- Purpose: joins a gearmotor's shaft to a lead screw, in line, inside a motor housing.
- Torque: 25 N m at 20 rpm, 29 N m at most, in both directions.
- Both shafts: 12 mm, each with a key 4 × 4 × 18 whose top stands 7.5 mm from the axis.
- Datum: end face of the screw's bearing. The screw ends at 21 mm, with its key centred at 10. The motor's shaft begins at 22 mm, with its key centred at 33. The housing's wall stands at 42 mm.
- Both shafts are centred by their neighbours.
- The motor must pull straight out for service while this part stays on the screw.
- Dry, up to about 100 °C.
- 60 a year.

With both shafts already centred and turning at only 20 rpm, a plain keyed sleeve is enough.

The keys settle the material. Each stands 1.5 mm into the sleeve over about 14 mm of straight flank. At 29 N m the flank carries 29,000 / 6.75 / (1.5 × 14) = 205 MPa, reversing. That is close to the yield of soft stainless, so the sleeve is of 420, quenched and tempered to 600 MPa.

It is 41 mm long, to fit the 42 mm between bearing and wall, and 25 mm in diameter, which leaves 4.4 mm of metal at the keyway's corners. The piece is turned and reamed to 12 mm, then one keyway is broached right through for both keys.

An M4 set screw over the screw's key, 9.5 mm from the end, holds the sleeve there. The motor's side has none, so its shaft slides out.

The part in build123d (millimetres):

```python
"""Coupling. z runs from the screw's side to the motor's; z = 0 is the sleeve's end, 0.5 mm past the bearing's end face.

HOUSING_X (the sleeve's start) and KEY_PLACES count from a point 26 mm before that face.
"""

from build123d import *

LEAD_IN = 0.5
JOURNAL = 12
HOUSING_X = 26.5
COUPLING = 25
COUPLING_LENGTH = 41
KEYWAY = 4.05
KEYWAY_TOP = 7.8
KEY_PLACES = (36, 59)
DOWN = (Align.CENTER, Align.CENTER, Align.MAX)


def facing(point, normal):
    return Plane(point, z_dir=normal).location


def holes(places, d, depth):
    with Locations(*places):
        Cylinder(d / 2, depth, align=DOWN, mode=Mode.SUBTRACT)


def section(points):
    """Half the section of a turned piece, as (diameter, z)."""
    with BuildSketch(Plane.XZ) as sketch:
        Polygon(*[(d / 2, z) for d, z in points], align=None)
    return sketch.sketch


def sleeve(bore, outside, length, edge=0.3):
    return section([(bore + 2 * edge, 0), (outside - 2 * edge, 0), (outside, edge), (outside, length - edge), (outside - 2 * edge, length),
                    (bore + 2 * edge, length), (bore, length - edge), (bore, edge)])


with BuildPart() as part:
    revolve(sleeve(JOURNAL, COUPLING, COUPLING_LENGTH, LEAD_IN), Axis.Z)
    Box(KEYWAY_TOP, KEYWAY, COUPLING_LENGTH, align=(Align.MIN, Align.CENTER, Align.MIN), mode=Mode.SUBTRACT)  # DIN 6885
    holes([facing((COUPLING / 2, 0, KEY_PLACES[0] - HOUSING_X), (1, 0, 0))], 4, COUPLING / 2)

result = part.part
```
